- Carries the torque of an acetal gear into a steel shaft.
- Gear: bore 14.00, 7.4 wide, pressed on for good.
- Shaft: hexagon 5.97 across flats and 9.4 long, its corners turned to 6.8, between a pinion's end face and a circlip 0.7 thick in a groove 0.8 wide. Beyond the groove the shaft is 6.00 round, and the hub passes over that end.
- The gear's outer face is level with the circlip's end of the hexagon; its other face must stay 2 mm off the pinion.
- 1.65 N·m at most, 1,900 rpm, in grease.
- The hub slides on by hand at assembly.
- 500 a year.

Why not broach the hexagon straight into the gear? Because a hexagon bears mainly near its corners. With pressure p rising from each flat's middle to its corner, 1.63 mm away, a flat of length L carries p × L × 1.63² / 3, or p × L × 0.89 mm². Over 7.4 mm the acetal would see 1,650 / (6 × 7.4 × 0.89) = 42 MPa there at full torque, and would creep. In a hub 9.40 mm long it is 33 MPa, which brass takes easily. C360 also turns and broaches fast.

The seat has a straight knurl of 0.8 mm pitch, 14.3 mm over its crests and so 0.3 over the gear's bore, and the torque spreads round 14 mm instead of six corners. Its first 0.5 mm tapers by 1 mm on the diameter to start the press.

A press of only 0.08 mm wouldn't hold for good. The knurl would bite 0.04 mm a side, and warming by 40 °C opens the acetal's bore by 14 × 40 × 0.00009 = 0.05 mm more than the brass grows, which would leave 0.015. On the knurl's 55 ridges, 6.9 mm long, the torque's 236 N would then press with 236 / (55 × 6.9 × 0.015) = 41 MPa, no better than the bare hexagon. At 14.3 mm the knurl bites 0.15 mm a side: warm, it keeps 0.125, at 5 MPa.

A flange 17 mm across and 2.00 thick stops the gear and spaces it from the pinion. With the hub against the pinion, the gear is the brief's 2 mm off; a flange of 1.95 would leave it 0.05 short.

The total length of 9.40 mm fills the room between pinion and circlip. The circlip can shift by 0.1 in its groove, so the hub can move 0.1 mm.

The hexagon is 6.00 across flats, 0.03 over the shaft's. But it has no clearance over a round end of 6.00 mm, where the hub might not slide on by hand. A wider hexagon would be looser on the shaft's flats, so the shaft's designer is asked to turn that end to 5.95 mm instead, which gives 0.05 of clearance.

The part in build123d (millimetres):

```python
"""Wheel hub. Its knurled seat, drawn as a plain cylinder over the crests, spares the acetal gear the hexagon's flank pressure.

Z runs along the shaft: the circlip's end of the hexagon is at z = -46.4, and the pinion's end face at z = -37.
"""

from build123d import *

SECOND_PINION_Z = -37
WHEEL_Z, WHEEL_W, WHEEL_HEX = -46.4, 7.4, 6
WHEEL_BORE, HUB_PRESS, HUB_FLANGE = 14, 0.3, 17  # the press is measured over the crests of a straight knurl of 0.8 pitch


def turned(*profile):
    """A solid of revolution about Z from (diameter, z) corners."""
    with BuildPart() as solid:
        with BuildSketch(Plane.XZ):
            Polygon(*[(d / 2, z) for d, z in profile], align=None)
        revolve(axis=Axis.Z)
    return solid.part


def shaft(profile):
    return turned((0, profile[0][1]), *profile, (0, profile[-1][1]))


def wheel_hub_profile():
    seat, shoulder = WHEEL_BORE + HUB_PRESS, WHEEL_Z + WHEEL_W
    return [(seat - 1, WHEEL_Z), (seat, WHEEL_Z + 0.5), (seat, shoulder), (HUB_FLANGE, shoulder), (HUB_FLANGE, SECOND_PINION_Z)]


with BuildPart() as hub:
    add(shaft(wheel_hub_profile()))
    with BuildSketch(Plane.XY.offset(WHEEL_Z)):
        RegularPolygon(WHEEL_HEX / 2, 6, major_radius=False)
    extrude(amount=2 * WHEEL_W, mode=Mode.SUBTRACT)

result = hub.part
```
